The two ends of a 20 mm wide toothed belt (HTD 5M, 5 mm pitch) meet at a robot's carriage, and this part holds both by their teeth while a block presses on the belt's back; the belt pulls with up to 633 N. From the floor of the carriage's groove, which the part's edge enters, the belt lies between 9.5 and 29.5 mm out, and the block's three M4 screws come in 5.5 mm out, at the middle and 22 mm to each side. A guide block lies 7.1 mm behind the tooth land, the pressing block is 62 mm long, and 400 parts are needed a year.

Only 7.1 mm lies between the belt's teeth and the guide block, so the part is a plate 6 mm thick, with 1.1 mm to spare. The grooves take 2.2 mm of that, and the screws stand on one side of the belt only, so the remaining 3.8 mm bends as the belt is squeezed. That decides for steel: S235 is three times as stiff as aluminium, and gives the M4 screws a sound thread in 6 mm. It is milled from bar and blackened.

At 62 mm long it has twelve grooves, six for each end of the belt, or 633 / 6 = 106 N a tooth. They are 3.2 mm wide and open at the outer edge, so the belt slips in from the side. Their round inner ends stop 8.4 mm from the groove's floor, 1.1 mm past the belt.

The M4 threads lie between the belt and the carriage. The metal between them and the nearest groove ends is about 1 mm, the price of keeping the screws close to the belt.

The model, in CadQuery:

```python
"""Belt jaw. Takes six teeth of each end of a crosswise belt."""

import cadquery as cq

TOOTH_PITCH = 5
GROOVE = 3.2
GROOVE_DEPTH = 2.2
CROSS_BELT = 20
JAW_L = 62
JAW_W = 30
JAW_T = 6
JAW_SCREWS = [(-5.5, -22), (-5.5, 0), (-5.5, 22)]
SCREW = 4

jaw = (
    cq.Workplane("XY", origin=(-JAW_W, 0, -JAW_T))
    .box(JAW_W, JAW_L, JAW_T, centered=(False, True, False))
    .faces(">Z")
    .workplane(origin=(-JAW_W, 0, 0))
    .rarray(1, TOOTH_PITCH, 1, JAW_L // TOOTH_PITCH)
    .slot2D(2 * CROSS_BELT + GROOVE, GROOVE)
    .cutBlind(-GROOVE_DEPTH)
)

# Tapped holes at their major diameter
jaw = (
    jaw.faces(">Z")
    .workplane(origin=(0, 0, 0))
    .pushPoints(JAW_SCREWS)
    .hole(SCREW)
)

result = jaw
```
